- Carries a stepper motor that overhangs the left edge of a placement machine's deck.
- Datum: x 0 on the rear face of a post, y 0 on the post's middle, z 0 on the deck; x rearward, y left. The deck ends at y 35.
- The post has M4 threads at y 0, z 18 and 28.
- The motor's face plate has its inner side at y 79 and takes two M4 screws along y, at x 4, z 7 and 21.
- The motor's axis runs along y at x -11, z 42. Keep out of a 21 mm cylinder round it, where a coupling turns.
- Load: 1.6 kg with its centre near y 137, and 2.8 N m of torque about the axis.
- Dry indoor air; 300 a year.

The motor hangs beyond the deck, so the question is what bears its weight. I stand the arm on the deck: the deck's edge then takes the weight, while the two post screws keep the arm from tipping and hold it against the motor's torque.

It is a flat aluminium bar, 94 x 34 x 8 mm, milled and drilled. From the deck's edge to the motor's centre is 102 mm, so 16 N gives 1.6 N m. On an 8 x 34 section that is 1,600 / 1,541 = 1.0 MPa. The motor's torque adds about 2,800 / (0.284 x 34 x 8²) = 4.5 MPa of shear, where 0.284 is the torsion factor of a bar 4.25 times as wide as it is thick. Stiffness and thread room therefore set the size, not strength.

Eight millimetres leaves 2 mm beside the M4 threads in the end, which are 10 mm deep. The top at z 34 leaves 6 mm above the upper post screw's centre and passes beside the coupling.

The part in FreeCAD (millimetres):

```python
"""Y motor arm, in the machine's coordinates: the brief's datum lies at x 633, y 565, z 110."""

import FreeCAD as App
import Part
from FreeCAD import Vector

X = Vector(1, 0, 0)
Y = Vector(0, 1, 0)
PITCH = {2: 0.4, 2.5: 0.45, 3: 0.5, 4: 0.7, 5: 0.8, 6: 1}
CLEAR = {2: 2.4, 2.5: 2.9, 3: 3.4, 4: 4.5, 5: 5.5}
BASE_W = 600
BASE_TOP = 100
DECK_T = 10
DECK = BASE_TOP + DECK_T
POST_T = 22
POST_W = 30
POST_X, ROD_Y = (94, 622), (35, BASE_W - 35)
POST_MOUNTS = (128, 138)
Y_MOTOR_FACE = 652
MOUNT_T = 8


def block(x, y, z):
    return Part.makeBox(x[1] - x[0], y[1] - y[0], z[1] - z[0], Vector(x[0], y[0], z[0]))


def bore(shape, points, way, d, depth):
    for p in points:
        shape = shape.cut(Part.makeCylinder(d / 2, depth, Vector(*p), way))
    return shape


def tapped(shape, points, way, m, depth):
    """Blind threads, with the tap drill's hole under them."""
    shape = bore(shape, points, way, m, depth)
    return bore(shape, points, way, m - PITCH[m], depth + 2.5 * PITCH[m])


ARM_X = (POST_X[1] + POST_T / 2, POST_X[1] + POST_T / 2 + MOUNT_T)
MOUNT_SCREWS = [(sum(ARM_X) / 2, z) for z in (117, 131)]


def make_y_motor_arm():
    """Stands on the deck, whose edge bears the motor's weight."""
    arm = block(ARM_X, (ROD_Y[1] - POST_W / 2, Y_MOTOR_FACE - MOUNT_T), (DECK, POST_MOUNTS[1] + 6))
    arm = bore(arm, [(ARM_X[1], ROD_Y[1], z) for z in POST_MOUNTS], -X, CLEAR[4], MOUNT_T)
    arm = tapped(arm, [(x, Y_MOTOR_FACE - MOUNT_T, z) for x, z in MOUNT_SCREWS], -Y, 4, 10)
    return arm


result = make_y_motor_arm()
Part.show(result)
```
